This part closes the front of an outdoor power converter against water jets. Datum: middle of the tub's opening, heights from its six screw seats.

- Tub: 370 × 480 outside, corners 19, rim at +6.5.
- Gasket: foam 7 high, in a groove 4 wide along a 363 × 473 line, floor at -0.5. Squeeze it 2.5; it pushes back 0.25 N/mm.
- M5 screws from behind at (±160, ±214) and (±171, 7), ending at +11. Round each, an O-ring 7 × 1.5 keeps water that enters by the screw's hole out of the tub; it lies in a recess in the seat, 10.5 wide and 1.15 deep, which the cover must close.
- Inside, a fan reaches +15 at x -35 to 19, y -81 to -48, with its screws. Everything else ends at +6 or lower.
- Status lens at (0, 120), bonded from inside: two half rings, together 24.8 × 23.8, strokes 2.6. Its board, 6 behind the lens's seat, takes M3 screws at (-24, 120) and (24, 125).
- Earth tab: M4 at (110, 216). Cable tie mount: M3 at (10, 40).

No screw may show in front. 60,000 a year.

The cover needs blind threads, a sealing edge and a stiff, clean face in one piece. At 60,000 a year that is a die casting in A380, with a 3 mm wall and a powder coat.

Six bosses, 11.5 wide, close the O-rings' recesses and stand on the tub's seats, metal to metal. Each bears on a ring only 0.5 wide, 17 mm². At 4 N m, a usual torque for M5, a screw pulls with about 4 / (0.2 × 0.005) = 4,000 N, and 235 MPa would crush the ring, as A380 yields at 160. So tighten the screws to 2 N m: at 118 MPa the ring holds, and with it the foam's squeeze. A tongue 2 wide ends at +4.0 and leaves the 7 mm foam 4.5. The seal line is about 1,645 mm long: 1,645 × 0.25 = 411 N, or 69 N a screw.

The M5 screws engage 11 mm. The face curves down toward the long edges, and about 2 mm of metal still covers the drill points at the side screws.

The inside lies at +17, 2 above the fan. Ribs 4 deep, two lengthwise and three across, stiffen the plate and miss the fan. Smaller bosses carry the light board, tie mount and earth tab. The light's slots leave 0.1 round the lens.

The part in FreeCAD (millimetres):

```python
"""Cover, with its face up. z = 0 is its underside, 8 above the tub's screw seats, from which the brief counts heights."""

import math
import FreeCAD as App
import Part
from FreeCAD import Vector

BOSS = 8
BOSS_DRAFT = 2
ROOT_BLEND = 1
SMALL_BLEND = 0.6
PITCH = {3: 0.5, 4: 0.7, 5: 0.8}
COVER_TAP = (5, 12.2)
LIGHT_TAP = (3, 5.5)
BOND_TAP = (4, 7.5)
WIDTH = 370
HEIGHT = 480
CORNER = 19
WAIST_Y = 7
COVER_HIGH, COVER_EDGE, COVER_FLAT, COVER_CHAMFER, COVER_WALL, COVER_BAND = 12, 3.5, 300, 2.5, 3, 5.5
COVER_RIBS_X, COVER_RIBS_Y, COVER_RIB_HIGH = (-48, 48), (-200, WAIST_Y, 180), 4
SEAL_INSET = 3.5
TONGUE_WIDE = 2
SEAL_SQUEEZE = 2.5
COVER_BOND = (110, 216)
LIGHT_Y, LIGHT_WIDE, LIGHT_HIGH, LIGHT_STROKE, LIGHT_CORNER, LIGHT_BOW = 120, 25, 24, 2.8, 3.5, 1
LIGHT_GAP, LIGHT_GAP_AT, LIGHT_GAP_SLANT = 2.8, 3, 28
LIGHT_BOARD_Z = 3
LIGHT_SCREWS = [(-24, LIGHT_Y), (24, LIGHT_Y + 5)]
MOUNT_AT = (10, 40)
RIM_TOP = -1.5
WELLS = [(s * x, y) for x, y in ((160, 214), (171, WAIST_Y), (160, -214)) for s in (-1, 1)]
WELL_TOP = -8
COVER_BOSS = 11.5


def edges_at(body, z):
    """The edges whose centres lie at a height, be they level or upright."""
    return [e for e in body.Edges if abs(e.CenterOfMass.z - z) < 0.01]


def rounded(z, wide, high, corner, spline=False):
    """The outline of a rounded rectangle; its +y side and the corners there may be splines."""
    x, y = wide / 2 - corner, high / 2 - corner
    arcs = [
        Part.makeCircle(corner, Vector(sx * x, sy * y, z), Vector(0, 0, 1), start, start + 90)
        for sx, sy, start in ((-1, -1, 180), (1, -1, 270), (1, 1, 0), (-1, 1, 90))
    ]
    edges = []
    for arc, after in zip(arcs, arcs[1:] + arcs[:1]):
        edges.append(arc)
        edges.append(Part.makeLine(arc.valueAt(arc.LastParameter), after.valueAt(after.FirstParameter)))
    if spline:
        edges = [e.toNurbs().Edges[0] if e.CenterOfMass.y > y else e for e in edges]
    return Part.Wire(edges)


def lofted(rows, spline=False):
    """A body through rounded rectangles: z, width, height, corner radius."""
    return Part.makeLoft([rounded(*row, spline) for row in rows], True, True)


def band(line, z0, wide0, z1, wide1, blend):
    """A closed band along a rounded rectangle, with its edges at z1 blended."""
    wide, high, corner = line
    rows = lambda s: [(z, wide + s * w, high + s * w, corner + s * w / 2) for z, w in ((z0, wide0), (z1, wide1))]
    ring = lofted(rows(1)).cut(lofted(rows(-1)))
    return ring.makeFillet(blend, edges_at(ring, z1))


def bosses(places, root, tip, across, draft=BOSS_DRAFT):
    """Drafted round bosses, with their diameter at the tip."""
    high = root - tip
    foot = across / 2 + high * math.tan(math.radians(draft))
    return [Part.makeCone(across / 2, foot, high, Vector(x, y, tip)) for x, y in places]


def rooted(body, slab_z, blend):
    """A body with a blend round its foot at z = 0, where it stands on a slab that starts at slab_z."""
    slab = Part.makeBox(2 * WIDTH, 2 * HEIGHT, 1, Vector(-WIDTH, -HEIGHT, slab_z))
    stand = body.fuse(slab).removeSplitter()
    stand = stand.makeFillet(blend, [e for e in edges_at(stand, 0) if e.Length < HEIGHT])
    return stand.cut(slab)


def rib(a, b, root, tip, thick, draft):
    """A drafted rib from a to b, with its thickness at the tip."""
    grow = 2 * abs(root - tip) * math.tan(math.radians(draft))
    start = Vector(a[0], a[1], 0)
    along = Vector(b[0], b[1], 0) - start
    side = Vector(-along.y, along.x, 0).normalize()
    points = [
        start + side * (s * wide / 2) + Vector(0, 0, z)
        for s, wide, z in ((-1, thick, tip), (1, thick, tip), (1, thick + grow, root), (-1, thick + grow, root))
    ]
    return Part.Face(Part.makePolygon(points + points[:1])).extrude(along)


def tap_drill(size, deep):
    """The drill for a blind thread, and how deep its full diameter goes."""
    return round(size - PITCH[size], 1), deep + 1.6 * PITCH[size]


def tapped(size, deep):
    """A blind tapped hole up from z = 0: the thread, the run-out and the drill's point."""
    drill, drilled = tap_drill(size, deep)
    core = drill / 2
    outline = [(0, 0), (0, drilled + 0.6 * core), (core, drilled), (core, deep), (size / 2, deep), (size / 2, 0), (0, 0)]
    face = Part.Face(Part.makePolygon([Vector(x, 0, z) for x, z in outline]))
    return face.revolve(Vector(0, 0, 0), Vector(0, 0, 1), 360)


SEAL_LINE = (WIDTH - 2 * SEAL_INSET, HEIGHT - 2 * SEAL_INSET, CORNER - SEAL_INSET)


def crown(under):
    """The cover's section across its width, lowered by a wall: flat, and curving down to the long edges."""
    half, flat, top = WIDTH / 2, COVER_FLAT / 2, COVER_HIGH - under
    drop = COVER_HIGH - COVER_EDGE
    radius = ((half - flat) ** 2 + drop ** 2) / (2 * drop) - under
    foot = flat + math.sqrt(radius ** 2 - (radius - top) ** 2)
    turn = math.acos((radius - top) / radius) / 2
    mid_x, mid_z = flat + radius * math.sin(turn), top - radius + radius * math.cos(turn)
    point = lambda x, z: Vector(x, -HEIGHT, z)
    outline = Part.Wire([
        Part.makeLine(point(-flat, top), point(flat, top)),
        Part.Arc(point(flat, top), point(mid_x, mid_z), point(foot, 0)).toShape(),
        Part.makeLine(point(foot, 0), point(-foot, 0)),
        Part.Arc(point(-foot, 0), point(-mid_x, mid_z), point(-flat, top)).toShape(),
    ])
    return Part.Face(outline).extrude(Vector(0, 2 * HEIGHT, 0))


def crown_edges(body):
    """The edges round the crowned top, without those between its own faces."""
    high = max(v.Z for v in body.Vertexes) - 0.01
    top = []
    for face in body.Faces:
        u0, u1, v0, v1 = face.ParameterRange
        normal = face.normalAt((u0 + u1) / 2, (v0 + v1) / 2)
        if abs(normal.z) > 0.5 and max(v.Z for v in face.Vertexes) > high:
            top.append(face)
    edges = [e for face in top for e in face.Edges]
    return [e for e in edges if sum(e.isSame(other) for other in edges) == 1]


def light_loop(inset, corner):
    """A bowed square with round corners, as thick as the cover's wall."""
    x, y = LIGHT_WIDE / 2 - inset, LIGHT_HIGH / 2 - inset
    edges = []
    for s in (1, -1):
        a, b = Vector(s * x, s * (y - LIGHT_BOW), 0), Vector(-s * x, s * (y - LIGHT_BOW), 0)
        edges.append(Part.Arc(a, Vector(0, s * y, 0), b).toShape())
        edges.append(Part.makeLine(b, Vector(-s * x, -s * (y - LIGHT_BOW), 0)))
    loop = Part.Face(Part.Wire(edges)).extrude(Vector(0, 0, COVER_WALL))
    return loop.makeFillet(corner, edges_at(loop, COVER_WALL / 2))


def light_shape():
    """The status light: a bowed square ring, parted by two slanting gaps."""
    ring = light_loop(0, LIGHT_CORNER).cut(light_loop(LIGHT_STROKE, 1.5))
    for s in (-1, 1):
        gap = Part.makeBox(3 * LIGHT_STROKE, LIGHT_GAP, COVER_WALL, Vector(-1.5 * LIGHT_STROKE, -LIGHT_GAP / 2, 0))
        gap.rotate(Vector(0, 0, 0), Vector(0, 0, 1), LIGHT_GAP_SLANT)
        gap.translate(Vector(s * (LIGHT_WIDE - LIGHT_STROKE) / 2, s * LIGHT_GAP_AT, 0))
        ring = ring.cut(gap)
    return ring


def boss_stock():
    """The material below the cover that the screws' bosses are left from"""
    x = max(x for x, y in WELLS) + COVER_BOSS / 2 + 1
    y = max(y for x, y in WELLS) + COVER_BOSS / 2 + 1
    return Part.makeBox(2 * x, 2 * y, -WELL_TOP, Vector(-x, -y, WELL_TOP))


def cover_room():
    """The hollow under the cover and the stock below it, less the ribs and bosses"""
    inside = COVER_HIGH - COVER_WALL
    insets = ((0, COVER_BAND), (COVER_HIGH, COVER_BAND + 0.7))
    room = lofted([(z, WIDTH - 2 * b, HEIGHT - 2 * b, CORNER - b) for z, b in insets], spline=True)
    room = room.common(crown(COVER_WALL)).fuse(boss_stock())
    solid = []
    for x in COVER_RIBS_X:
        solid.append(rib((x, -HEIGHT / 2), (x, HEIGHT / 2), COVER_HIGH, inside - COVER_RIB_HIGH, 2, 5))
    for y in COVER_RIBS_Y:
        solid.append(rib((-WIDTH / 2, y), (WIDTH / 2, y), COVER_HIGH, inside - COVER_RIB_HIGH, 2, 5))
    solid += bosses(WELLS, COVER_HIGH, WELL_TOP, COVER_BOSS, 1.5)
    solid += bosses([*LIGHT_SCREWS, MOUNT_AT], COVER_HIGH, LIGHT_BOARD_Z, 7, 4)
    solid += bosses([COVER_BOND], COVER_HIGH, 0, BOSS)
    for body in solid:
        room = room.cut(body)
    room = room.removeSplitter()
    return room.makeFillet(ROOT_BLEND, crown_edges(room))


def cover_outside():
    insets = ((0, 0), (COVER_HIGH + 1, 0.35))
    cover = lofted([(z, WIDTH - 2 * b, HEIGHT - 2 * b, CORNER - b) for z, b in insets], spline=True)
    cover = cover.common(crown(0)).removeSplitter()
    return cover.makeChamfer(COVER_CHAMFER, crown_edges(cover))


def cover_tongue():
    """The tongue that presses the gasket"""
    tongue = band(SEAL_LINE, 0, TONGUE_WIDE + 0.4, RIM_TOP - SEAL_SQUEEZE, TONGUE_WIDE, SMALL_BLEND / 2)
    return rooted(tongue, 0, SMALL_BLEND)


def light_slots():
    """The light's two halves through the cover's wall, blended at the inside."""
    return rooted(light_shape(), -1, ROOT_BLEND).translated(Vector(0, LIGHT_Y, COVER_HIGH - COVER_WALL))


cover = cover_outside().fuse(boss_stock()).removeSplitter()
cover = cover.cut(cover_room())
cover = cover.cut(light_slots())
cover = cover.fuse(cover_tongue()).removeSplitter()
for x, y in WELLS:
    cover = cover.cut(tapped(*COVER_TAP).translated(Vector(x, y, WELL_TOP)))
for x, y in [*LIGHT_SCREWS, MOUNT_AT]:
    cover = cover.cut(tapped(*LIGHT_TAP).translated(Vector(x, y, LIGHT_BOARD_Z)))
cover = cover.cut(tapped(*BOND_TAP).translated(Vector(*COVER_BOND, 0)))

result = cover
Part.show(result)
```
